- Job: joins the end of a sloping frame beam to a pair of level plates that hold a drone's arms.
- Datum: the point where the beam's axis meets its square-cut end, midway between the plates.
- Beam: aluminium box tube, 25.4 wide, 50.8 high, wall 2 mm, sloping 10 degrees to the plates. It has 6.6 mm cross holes at 18 and 46 mm from its end.
- Plates: parallel, inner faces 62 mm apart. Each has 6.6 mm holes at 16 and 36 mm from the datum, above and below the beam's line.
- Load at full thrust: 412 N upward from an arm whose rotor is 485 mm beyond the datum, so 200 N m in the vertical plane.
- The same piece must serve left, right, front and rear.
- Outdoors; every gram flies.
- 400 a year.

The fitting has to turn 200 N m from a box tube into two thin plates. A tongue inside the beam does it without widening the joint. It is 60 mm long and 46.6 x 21.2 mm, 0.1 mm a side under the bore, so it bears on the beam's walls before the bolts take up their clearance.

The shoulder leans 10 degrees, so the beam's square end seats flat. Reliefs 3.5 mm deep at the tongue's root keep the cutter's radius out of that corner. The root is left 39.6 mm high: 200 N m / 5,540 mm³ = 36 MPa.

The 62 mm block fills the gap between the plates. Each plate takes 200 / 0.062 = 3.2 kN, shared by two M6 screws in threads 15 mm deep. A 26 x 20 mm window between the threads saves about 34 g.

It is milled from 7075-T6 from both sides, then anodised. It is symmetrical across its width, and turned over it fits the other end.

CAD program (CadQuery, mm):

```python
"""Corner fitting."""

from math import radians, tan
import cadquery as cq

PITCH = {2: 0.4, 3: 0.5, 4: 0.7, 5: 0.8, 6: 1, 8: 1.25, 10: 1.5, 12: 1.75}
TAP_DRILL = {2: 1.6, 3: 2.5, 4: 3.3, 5: 4.2, 6: 5, 8: 6.8}
CLEAR = {2: 2.4, 3: 3.4, 4: 4.5, 5: 5.5, 6: 6.6, 8: 9}
BEAM_SLOPE = 10
BEAM_W, BEAM_H, BEAM_WALL = 25.4, 50.8, 2
TONGUE_L, TONGUE_BOLTS = 60, (18, 46)
FITTING_L, FITTING_SCREWS = 45, (16, 36)
NODE_H = 62


def block(x0, x1, y0, y1, width):
    """A block across the fitting, centred on the XZ plane."""
    return (
        cq.Workplane("XZ")
        .center((x0 + x1) / 2, (y0 + y1) / 2)
        .rect(x1 - x0, y1 - y0)
        .extrude(width / 2, both=True)
    )


def tilt(body):
    return body.rotate((0, 0, 0), (0, 1, 0), -BEAM_SLOPE)


def tap(body, face, points, d, depth):
    """Blind threads, drilled three pitches deeper."""
    return (
        body.faces(face)
        .workplane(origin=(0, 0, 0))
        .pushPoints(points)
        .cboreHole(TAP_DRILL[d], d, depth, depth + 3 * PITCH[d])
    )


h, lean = NODE_H / 2, NODE_H / 2 * tan(radians(BEAM_SLOPE))
half_h, half_w = BEAM_H / 2 - BEAM_WALL - 0.1, BEAM_W / 2 - BEAM_WALL - 0.1

fitting = (
    cq.Workplane("XZ")
    .polyline([(-lean, h), (lean, -h), (FITTING_L, -h), (FITTING_L, h)])
    .close()
    .extrude(BEAM_W / 2, both=True)
    .edges("|Y and >X")
    .fillet(2)
    .cut(block(12, 38, -10, 10, BEAM_W).edges("|Y").fillet(7))
)
for face in (">Z", "<Z"):
    fitting = tap(fitting, face, [(x, 0) for x in FITTING_SCREWS], 6, 15)

tongue = (
    block(-TONGUE_L, 1, -half_h, half_h, 2 * half_w)
    .edges("|Y and <X")
    .fillet(6)
    .faces("<Y")
    .workplane(origin=(0, 0, 0))
    .pushPoints([(-x, 0) for x in TONGUE_BOLTS])
    .hole(CLEAR[6])
)
fitting = fitting.union(tilt(tongue))

# relief for the cutter
for y0, y1 in ((half_h - 3.5, 40), (-40, 3.5 - half_h)):
    fitting = fitting.cut(tilt(block(-7, 0, y0, y1, BEAM_W).edges("|Y").fillet(3.4)))

result = fitting
```
